A robot's upper arm has an opening at its back through which the harness is laid, and needs a removable cover that continues its skin. Heights count from the shoulder axis, the rest from the arm's centreline. The skin is oval: 46 mm half width and 46 to the back at height 164, 39 and 57 at 195, 39 and 63 at 226. Seen from the side, the opening starts at height 164, 19 mm behind the centreline, slopes back to 54 mm at 225 and closes at 227; its upper corners have 14 mm radius and lie 91 mm apart. The arm's own wall runs on 3.2 mm under the skin, with a window for the harness, 30 mm wide from height 184 to 214. Two M3 threaded inserts face outward at height 168.5, 40 mm from the centreline and 32 degrees either side of the back. Each lies at the floor of a pocket in that wall, 13 mm wide and open from height 164 to 173. The cover carries no load. Yearly need: 150.

Since the arm's own wall carries the load, this is only a skin. At 150 a year it is printed in PETG, standing upright.

The wall is 3 mm, which fills the 3.2 mm step and leaves 0.2 mm behind it. The same 0.2 mm is left at the lower and upper edges. The sloping side edges are set back by the same 0.2 mm along their whole length. If only their lowest corner were raised with the lower edge, they would have no gap, and near their lower ends the cover would overlap the arm by up to 0.1 mm.

At each insert an 8 mm pad reaches in to the 40 mm face, so that the screw clamps solid plastic and doesn't bend the skin. A 6.2 mm counterbore sinks the head and leaves 3 mm under it. The pad is 6 mm long, so that it joins the skin all round. The skin leans out, and the upper side of a 5 mm pad would stop up to 0.7 mm short of it, so that only part of the 0.9 mm wall round the counterbore would join the two. From each counterbore a narrow scallop runs up and out through the skin.

The model, in build123d:

```python
"""Elbow cover."""

import functools
import math
from build123d import *

UPPER_ARM = 250
TRAVEL = {"J1": (-125, 145), "J2": (-35, 98), "J3": (-35, 190), "J4": (0, 135), "J5": (-125, 200), "J6": (-90, 90), "J7": (-90, 90)}  # J4 counted from the straight arm
GAP = 0.5  # between links that turn on each other
SEAM = 0.2
WALL = 3
M3_CLEAR = 3.4
M3_HEAD = 6.2
FAR = 120  # a cut that runs right out of a piece
LARGE_L = 53
RING_H = 20.5
RING_TOP = -1.5
RING_ANGLES = [36 + 57.6 * k for k in range(6)]  # of its screws; the plugs pass between the last and the first
RIB_W, RIB_R, RIB_L, CLIP_RIB_R = 8, 31, 8.5, 36
MOUNT_T = 6
TONGUE = LARGE_L / 2 + MOUNT_T
CHEEK_IN = TONGUE + GAP
J3_SEAM = 63
UPPER_ROWS = [(J3_SEAM, 48, -48, 48, 2), (164, 46, -46, 45, 2), (195, 39, -57, 40, 2.6), (226, 39, -63, 36, 3.4), (266, 39, -57, 30, 5)]
ELBOW_W, ELBOW_R, ELBOW_BEVEL = 85, 39, 7
ELBOW_FACET = [(-35, 27), (-47, 15), (-47, -25), (-35, -44), (4, -40)]
ELBOW_TOP = [(-35, 27), (-66, 1)]
COVER_EDGE, COVER_TOP, COVER_CORNER = [(-19, 164), (-38, 203), (-46, 217), (-50, 222), (-54, 225.3)], 227, 14
COVER_SCREW_ANGLE, COVER_SCREW_Z, COVER_PAD_R = 32, 168.5, 40
SCALLOP_OUT, SCALLOP_SLOPE, SCALLOP_L = 7.7, 27, 24
ELBOW_WALL = 7
ELBOW_WALL_Z = (125, 150)
DRUM_R = 38
FOREARM_R = 43
POCKET = [(31.5, 58), (43, 72)]
CUT, KEEP = Mode.SUBTRACT, Mode.INTERSECT


def polar(r, angle):
    return r * math.cos(math.radians(angle)), r * math.sin(math.radians(angle))


def frame(origin, z, x=None):
    return Plane(origin, x_dir=x, z_dir=z).location


def start_plane(axis, a, b):
    return {"x": Plane.YZ.offset(min(a, b)), "y": Plane.XZ.offset(-max(a, b)), "z": Plane.XY.offset(min(a, b))}[axis]


def pull(sketch, axis, a, b, mode):
    extrude(sketch, amount=abs(b - a), dir=start_plane(axis, a, b).z_dir, mode=mode)


def boss(axis, d, a, b, at=((0, 0),), mode=Mode.ADD):
    """Cylinders along the axis from a to b."""
    with BuildSketch(start_plane(axis, a, b)) as s:
        with Locations(*at):
            Circle(d / 2)
    pull(s.sketch, axis, a, b, mode)


def bore(axis, d, a, b, at=((0, 0),)):
    boss(axis, d, a, b, at, CUT)


def prism(axis, points, a, b, r=0, mode=Mode.ADD):
    with BuildSketch(start_plane(axis, a, b)) as s:
        Polygon(*points, align=None)
        if r:
            fillet(s.vertices(), r)
    pull(s.sketch, axis, a, b, mode)


def block(x, y, z, r=0, mode=Mode.ADD):
    prism("z", [(x[0], y[0]), (x[1], y[0]), (x[1], y[1]), (x[0], y[1])], *z, r, mode)


def oval(z, x0, x1, y0, y1, n, n_back=None, mid=None):
    """A section at height z: n = 2 is an ellipse, 6 nearly square; n_back holds beyond the widest line."""
    mid = (y0 + y1) / 2 if mid is None else mid
    points = []
    for k in range(32):
        c, s = polar(1, 360 * k / 32)
        power = n_back if n_back and s > 0 else n
        r = (abs(c) ** power + abs(s) ** power) ** (-1 / power)
        points.append(Vector((x0 + x1) / 2 + (x1 - x0) / 2 * r * c, mid + (y1 - mid if s > 0 else mid - y0) * r * s, z))
    return Wire([Edge.make_spline(points, periodic=True, parameters=list(range(33)))])


def both(half):
    return -half, half


RING_UNDER = RING_TOP - RING_H
J3_SEAT = frame((0, 0, J3_SEAM), (0, 0, -1), (0, -1, 0))


@functools.cache
def ring_ribs():
    """Six ribs that carry and centre a bearing ring, and a seventh that shuts its clip in."""
    with BuildPart() as p:
        with Locations(*[Rot(0, 0, angle) * Pos(RIB_R, 0, RING_UNDER - RIB_L) for angle in RING_ANGLES]):
            Box(RIB_R, RIB_W, RIB_L - RING_UNDER, align=(Align.MIN, Align.CENTER, Align.MIN))
        block((CLIP_RIB_R, 2 * RIB_R), both(RIB_W / 2), (RING_UNDER - RIB_L, 0))
    return p.part


ELBOW = Pos(0, 0, UPPER_ARM)
FOLDED = ELBOW * Rot(-TRAVEL["J4"][1], 0, 0)


def upper_tube(less):
    rows = [(z - (k == 0) * less, -w + less, w - less, back + less, front - less, n) for k, (z, w, back, front, n) in enumerate(UPPER_ROWS)]
    return Solid.make_loft([oval(*row) for row in rows], ruled=True)


def upper_room():
    """The tube's inside: the wall thickens toward the elbow."""
    low, high, *rest = UPPER_ROWS
    between = [[a + (b - a) * (z - low[0]) / (high[0] - low[0]) for a, b in zip(low, high)] for z in ELBOW_WALL_Z]
    rows = [((low[0] - WALL, *low[1:]), WALL), (between[0], WALL), *[(row, ELBOW_WALL) for row in (between[1], high, *rest)]]
    return Solid.make_loft([oval(z, -w + less, w - less, back + less, front - less, n) for (z, w, back, front, n), less in rows], ruled=True)


def elbow_outline(x, grow):
    spread = [(-0.2, -0.2), (-0.6, -0.4), (-0.1, 0), (-0.2, -1), (0, -1.3)]
    points = [(y + grow * u, z + grow * v) for (y, z), (u, v) in zip(ELBOW_FACET, spread)]
    chin, crown = polar(ELBOW_R, -55), polar(ELBOW_R, 132)
    with BuildLine(Plane.YZ.offset(x)) as outline:
        Polyline(crown, *points, chin)
        ThreePointArc(chin, (ELBOW_R, 0), crown)
    return ELBOW * outline.wire()


def fold_room(more):
    """What the folded forearm takes out of the upper arm's front."""
    (y0, z0), (y1, z1) = POCKET
    with BuildPart() as p:
        boss("z", 2 * (FOREARM_R + more), z0 - 4 - more, 2 * FAR)
        prism("x", [(y0 + more, 0), (y0 + more, z0 - more / 2), (y1 + 2 + more, z1 + 2 - more / 2), (FAR, FAR), (FAR, 0)], *both(FAR), mode=CUT)
        prism("x", [(-FAR, 0), (y0 + more, 0), (y0 + more, z0), (-FAR, z0)], *both(CHEEK_IN))
    return FOLDED * p.part


@functools.cache
def upper_shell():
    half = ELBOW_W / 2
    (y0, z0), (y1, z1) = ELBOW_TOP
    with BuildPart() as hollow:
        add(upper_room())
        add([fold_room(WALL + 1), J3_SEAT * ring_ribs()], mode=CUT)
        block(both(FAR), both(FAR), (UPPER_ARM, 2 * UPPER_ARM), mode=CUT)
        for side in (-1, 1):
            block((side * (CHEEK_IN - 1), side * FAR), both(FAR), (UPPER_ROWS[2][0] - 6, 2 * UPPER_ARM), mode=CUT)
    with BuildPart() as p:
        add(upper_tube(0))
        add(Solid.make_loft([elbow_outline(*s) for s in ((-half, 0), (ELBOW_BEVEL - half, ELBOW_BEVEL), (half - ELBOW_BEVEL, ELBOW_BEVEL), (half, 0))], ruled=True))
        prism("x", [(y0, UPPER_ARM + z0 + 1), (y1, UPPER_ARM + z1 + 1), (y1, 2 * UPPER_ARM), (y0, 2 * UPPER_ARM)], *both(FAR), mode=CUT)
        add([hollow.part, fold_room(1)], mode=CUT)
        bore("x", 2 * (DRUM_R + 1.5), *both(CHEEK_IN), [(0, UPPER_ARM)])
        block(both(CHEEK_IN - 1), (-15, -9), (205, 215), mode=CUT)  # blunt ends on the pocket's wall and on the cheeks
        prism("x", [(22, 196), (22, 217.5), (31, 226), (FAR, 196)], *both(FAR), mode=CUT)
        prism("x", [(-DRUM_R - 1, UPPER_ARM), (FAR, UPPER_ARM), (FAR, UPPER_ARM + FAR), (-DRUM_R - 22, UPPER_ARM + FAR)], *both(CHEEK_IN), mode=CUT)
    return p.part


@functools.cache
def cover_room(less):
    (y0, z0), *edge = COVER_EDGE
    edge = [(y - 0.75 * less, z - 0.75 * less) for y, z in (*edge, (edge[-1][0] - 5, COVER_TOP))]  # back and down, which sets the whole slope back by about "less"
    with BuildPart() as p:
        prism("x", [(y0 - 1.6 * less, z0 + less), *edge, (-FAR, COVER_TOP), (-FAR, z0 + less)], *both(FAR))
        w, top = ELBOW_W / 2 + 3 - less, COVER_TOP - less
        prism("y", [(-w, 0), (w, 0), (w, top), (-w, top)], -FAR, 0, COVER_CORNER, KEEP)
        add(upper_tube(WALL + SEAM - less), mode=CUT)
    return p.part


COVER_SCREWS = [frame((*polar(COVER_PAD_R, side * COVER_SCREW_ANGLE - 90), COVER_SCREW_Z), (*polar(1, side * COVER_SCREW_ANGLE - 90), 0), (0, 0, 1)) for side in (-1, 1)]

with BuildPart() as pad:
    boss("z", 8, 0, 6)  # ends within the skin, whose inner face leans out to 5.7 at the pad's upper side
with BuildPart() as hole:
    boss("z", M3_CLEAR, 0, 4)
    boss("z", M3_HEAD, 3, 14)
    with Locations(Pos(0, 0, SCALLOP_OUT) * Rot(0, 90 - SCALLOP_SLOPE, 0)):  # scallop above the screw
        Cylinder(M3_HEAD / 2 - GAP, SCALLOP_L, align=(Align.CENTER, Align.CENTER, Align.MIN))
with BuildPart() as p:
    add(upper_shell())
    add(cover_room(SEAM), mode=KEEP)
    add([at * pad.part for at in COVER_SCREWS])
    add([at * hole.part for at in COVER_SCREWS], mode=CUT)

result = p.part
```
